- Joins a drone's tubular leg to the block that holds its skid.
- Datum: the block's upper face, on the leg's axis, mm.
- Below: a 10 mm bore, 15 deep. An M3 screw crosses it 7 below the face and passes both walls of the block.
- Above: a carbon tube, 16 outside and 14 inside, on the same axis. Its end stands 1 above the face.
- The leg leans 31° from upright.
- Load: a hard landing puts 147 N on one foot, 173 in front of or behind this joint. That gives 22 N m of bending and 13 N m of twist.
- Wet grass, mud, −20 to +45 °C.
- 200 a year.

The 10 mm bore fixes the weak point. A solid stub of 9.95 mm has a section modulus of 97 mm³, so 22 N m gives about 225 MPa at the mouth. That calls for 7075-T6, and for a stub left solid. The joint is round, so it is turned from both ends.

The stub goes in 14 mm and is bonded. Twist puts about 6 MPa on the bond. The M3 cross thread, tapped in a jig, backs it up and holds the joint if the adhesive fails.

A 1 mm collar at the tube's full 16 mm stops both parts and covers the cut end of the carbon. Above it, a 13.85 mm body runs 24 mm into the tube and leaves 0.15 mm on diameter for adhesive. This part is bored to 10 mm above a 4 mm floor, because the middle carries little.

The model, in FreeCAD:

```python
"""Leg plug."""

import FreeCAD as App
import Part
from FreeCAD import Vector

GLUE = 0.15
LEG_D = 16
LEG_BORE = 14
SPIGOT_BORE, PLUG_FLOOR, PLUG_L = 10, 4, 25
TEE_H = 26
TEE_SCREW_Z = 19
STUB_D = 10
STUB_L = 14


def rim(part, d, z):
    """The round edge of that diameter at that height."""
    return [e for e in part.Edges if isinstance(e.Curve, Part.Circle)
            and abs(2 * e.Curve.Radius - d) < 1e-3 and abs(e.Curve.Center.z - z) < 1e-3
            and abs(e.Curve.Axis.z) > 0.99]


def leg_plug_blank():
    """z = 0 lies on the block's upper face."""
    stub = Part.makeCylinder((STUB_D - 0.05) / 2, STUB_L, Vector(0, 0, -STUB_L))
    collar = Part.makeCylinder(LEG_D / 2, 1)
    plug = Part.makeCylinder((LEG_BORE - GLUE) / 2, PLUG_L - 1, Vector(0, 0, 1))
    spigot_bore = Part.makeCylinder(SPIGOT_BORE / 2, PLUG_L - PLUG_FLOOR, Vector(0, 0, PLUG_FLOOR))
    p = collar.fuse(stub).fuse(plug).cut(spigot_bore).removeSplitter()
    return p.makeChamfer(0.5, rim(p, STUB_D - 0.05, -STUB_L) + rim(p, LEG_BORE - GLUE, PLUG_L))


screw_hole = Part.makeCylinder(3 / 2, STUB_D, Vector(0, STUB_D / 2, TEE_SCREW_Z - TEE_H), Vector(0, -1, 0))

result = leg_plug_blank().cut(screw_hole)
Part.show(result)
```
